This part is the fixed case of a lockable rack drawer, and it hangs from the two front posts alone. Measure x from the centreline, y back from the post faces, z up from the foot of a 133.35 mm high space. M6 screws at x = ±232.55, z = 6.35, 22.2, 111.1 and 127 hold it; the opening behind is 450 mm wide. M4 standoffs with 7.1 mm shanks sit at z = 95.25 in the same columns. Drawer slides take 4 mm rivets at y = 39, 344 and 443, z = 26. A separate floor, top face at z = 3, has 13.4 mm tabs at y = 19, 171.5 and 324. The drawer's lock cam, 10 mm wide, stands upright at x = 0, y = 17.2 to 19.2, tip at z = 132.5, and swings down toward -x; it pulls forward with 200 N. The tray's rear wall, its top at z = 122, passes beneath, and its side rims (x = 199 to 213) reach z = 126.5. Optional rear brackets use M6 bolts at z = 66.7, behind y = 352. The slides carry 494 N, centred from y = 232 to -218. Yearly need: 3,000.

The load reverses as the drawer opens, so the ears bend both ways. I make ears, sides and top from one blank of 2 mm S235, laser cut, hemmed, bent and powder coated; no joint then lies between sides and ears. The U is 445 mm wide and 473.7 mm deep.

The top and the ears fold from the same corner, so 4 mm round-ended reliefs part them. Between x = ±195 the front lip is hemmed under, which stiffens the top. The hem's lower face is at z = 123.8, clear of the tray's rear wall by 1.8 mm, and it stops short of the tray's rims. It ends in line with the front of the 20 x 6 mm cam slot, so the cam bears on two edges. The slot is offset 4 mm toward -x for the cam's swing.

Notches 14 mm wide locate the floor's tabs. The bracket slots are 6.6 mm wide and run out at the rear edge, so a bolt can sit anywhere along them.

The model, in CadQuery:

```python
"""Sleeve."""

import cadquery as cq

U = 44.45
U_HOLES = (6.35, U / 2, U - 6.35)
COLUMN_X = 465.1 / 2
FACE_W, FACE_H = 482.6, 132.1  # 19-inch panel, 3U
BOTTOM = 0.6
FACE_TOP = BOTTOM + FACE_H
CORNER_R = 4
RACK_SCREW_Z = (U_HOLES[0], U_HOLES[1], 2 * U + U_HOLES[1], 2 * U + U_HOLES[2])
THUMB_Z = 2 * U + U_HOLES[0]
SLEEVE_T = 2  # the ears carry the whole load
SLEEVE_X, SLEEVE_TOP, DEPTH = 222.5, 131, 473.7
INSIDE_TOP = SLEEVE_TOP - SLEEVE_T
RELIEF_Y, RELIEF_Z, RELIEF_W = 12, 124, 4  # round-ended, between the top's bend and the ear, whose bend runs its whole height
LIP_X, LIP_Y, LIP_ROOT = 215, -2, 3  # the lip ends short of the ears, which share its blank
KEEPER_X, KEEPER_R = 195, 0.8 * SLEEVE_T  # between the tray's rims the lip is hemmed under, back to the cam's slot
EAR_SLOT = (8, 6.6)  # for M6 or 12-24 rack screws
BRACKET_SLOT_Y, BRACKET_SLOT_Z, BRACKET_SLOT_W = 352, 1.5 * U, 6.6  # for the M6 bolts of an optional rear bracket
EDGE_R = 3
CAM_SLOT, CAM_SLOT_AT, CAM_SLOT_R = (20, 6), (-4, 18.5), 1  # 1.7 clear in front of the cam
KEEPER_Y = CAM_SLOT_AT[1] - CAM_SLOT[1] / 2
NOTCH_W, NOTCH_FIRST, NOTCH_PITCH = 14, 19, 152.5
NOTCH_Y = [NOTCH_FIRST + i * NOTCH_PITCH for i in range(3)]  # for the floor's tabs
RIVET_Y, RIVET_Z = (39, 344, 443), 26  # the slides' rivets
FLOOR_TOP = 3
STANDOFF_D = 7.1
RIVET_HOLE = 4.1
SIDES = (1, -1)

t = SLEEVE_T
bend_in, bend_out = t, 2 * t  # inside and outside radii of the bends
nose = LIP_Y + KEEPER_R + t

# top and sides
length = DEPTH - RELIEF_Y
inside = (
    cq.Workplane("XY", origin=(0, RELIEF_Y, BOTTOM))
    .box(2 * (SLEEVE_X - t), length, INSIDE_TOP - BOTTOM, centered=(True, False, False))
    .edges("|Y and >Z")
    .fillet(bend_in)
)
sleeve = (
    cq.Workplane("XY", origin=(0, RELIEF_Y, BOTTOM))
    .box(2 * SLEEVE_X, length, SLEEVE_TOP - BOTTOM, centered=(True, False, False))
    .edges("|Y and >Z")
    .fillet(bend_out)
    .cut(inside)
)

# ear bends
ear_bend = (
    cq.Workplane("XY", origin=(0, 0, BOTTOM))
    .moveTo(SLEEVE_X - t, RELIEF_Y)
    .lineTo(SLEEVE_X - t, bend_out - t)
    .tangentArcPoint((SLEEVE_X - t + bend_out, -t), relative=False)
    .lineTo(COLUMN_X, -t)
    .lineTo(COLUMN_X, 0)
    .lineTo(SLEEVE_X + bend_in, 0)
    .tangentArcPoint((SLEEVE_X, bend_in), relative=False)
    .lineTo(SLEEVE_X, RELIEF_Y)
    .close()
    .extrude(FACE_H)
)
sleeve = sleeve.union(ear_bend).union(ear_bend.mirror("YZ"))

# reliefs
reliefs = (
    cq.Workplane("YZ")
    .center(RELIEF_Y - RELIEF_W / 2, FACE_TOP)
    .slot2D(2 * (FACE_TOP - RELIEF_Z), RELIEF_W, 90)
    .extrude(SLEEVE_X, both=True)
)
sleeve = sleeve.cut(reliefs)

# lip, with flat ends
lip = (
    cq.Workplane("XY", origin=(0, 0, INSIDE_TOP))
    .polyline([
        (-LIP_X, RELIEF_Y),
        (-LIP_X, LIP_Y),
        (-KEEPER_X - t, LIP_Y),
        (-KEEPER_X - t, LIP_ROOT),
        (KEEPER_X + t, LIP_ROOT),
        (KEEPER_X + t, LIP_Y),
        (LIP_X, LIP_Y),
        (LIP_X, RELIEF_Y),
    ])
    .close()
    .extrude(t)
)

# its hem stiffens the top and keeps the cam
hem_z = INSIDE_TOP - KEEPER_R  # centre of the hem's turn
hem = (
    cq.Workplane("YZ")
    .moveTo(LIP_ROOT, SLEEVE_TOP)
    .lineTo(nose, SLEEVE_TOP)
    .threePointArc((LIP_Y, hem_z), (nose, hem_z - KEEPER_R - t))
    .lineTo(KEEPER_Y, hem_z - KEEPER_R - t)
    .lineTo(KEEPER_Y, hem_z - KEEPER_R)
    .lineTo(nose, hem_z - KEEPER_R)
    .threePointArc((nose - KEEPER_R, hem_z), (nose, INSIDE_TOP))
    .lineTo(LIP_ROOT, INSIDE_TOP)
    .close()
    .extrude(KEEPER_X, both=True)
)
sleeve = sleeve.union(lip).union(hem)

# ears: rack 19, 3U
ears = (
    cq.Workplane("XZ", origin=(0, 0, BOTTOM + FACE_H / 2))
    .rect(FACE_W, FACE_H)
    .extrude(t)
    .edges("|Y")
    .fillet(CORNER_R)
    .cut(
        cq.Workplane("XZ", origin=(0, 0, BOTTOM + FACE_H / 2))
        .rect(2 * (SLEEVE_X + t), FACE_H)
        .extrude(t)
    )
)
ear_slots = (
    cq.Workplane("XZ")
    .pushPoints([(s * COLUMN_X, h) for s in SIDES for h in RACK_SCREW_Z])
    .slot2D(*EAR_SLOT)
    .extrude(t)
)
thumb_holes = (
    cq.Workplane("XZ")
    .pushPoints([(s * COLUMN_X, THUMB_Z) for s in SIDES])
    .circle(STANDOFF_D / 2)
    .extrude(t)
)
sleeve = sleeve.union(ears).cut(ear_slots).cut(thumb_holes)

# openings in the sides
bracket_slots = (
    cq.Workplane("YZ")
    .center(DEPTH, BRACKET_SLOT_Z)
    .slot2D(2 * (DEPTH - BRACKET_SLOT_Y), BRACKET_SLOT_W)
    .extrude(SLEEVE_X, both=True)
)
notches = (
    cq.Workplane("YZ")
    .pushPoints([(y, BOTTOM) for y in NOTCH_Y])
    .rect(NOTCH_W, 2 * (FLOOR_TOP - BOTTOM))
    .extrude(SLEEVE_X, both=True)
)
rivet_holes = (
    cq.Workplane("YZ")
    .pushPoints([(y, RIVET_Z) for y in RIVET_Y])
    .circle(RIVET_HOLE / 2)
    .extrude(SLEEVE_X, both=True)
)
sleeve = sleeve.cut(bracket_slots).cut(notches).cut(rivet_holes)

# rear corners
sleeve = (
    sleeve.edges("|X")
    .edges(cq.selectors.BoxSelector(
        (-SLEEVE_X, DEPTH - 0.1, 0),
        (SLEEVE_X, DEPTH + 0.1, BRACKET_SLOT_Z + BRACKET_SLOT_W),
    ))
    .fillet(EDGE_R)
)

# cam slot
cam_slot = (
    cq.Workplane("XY", origin=(*CAM_SLOT_AT, INSIDE_TOP))
    .rect(*CAM_SLOT)
    .extrude(t)
    .edges("|Z")
    .fillet(CAM_SLOT_R)
)
result = sleeve.cut(cam_slot)
```
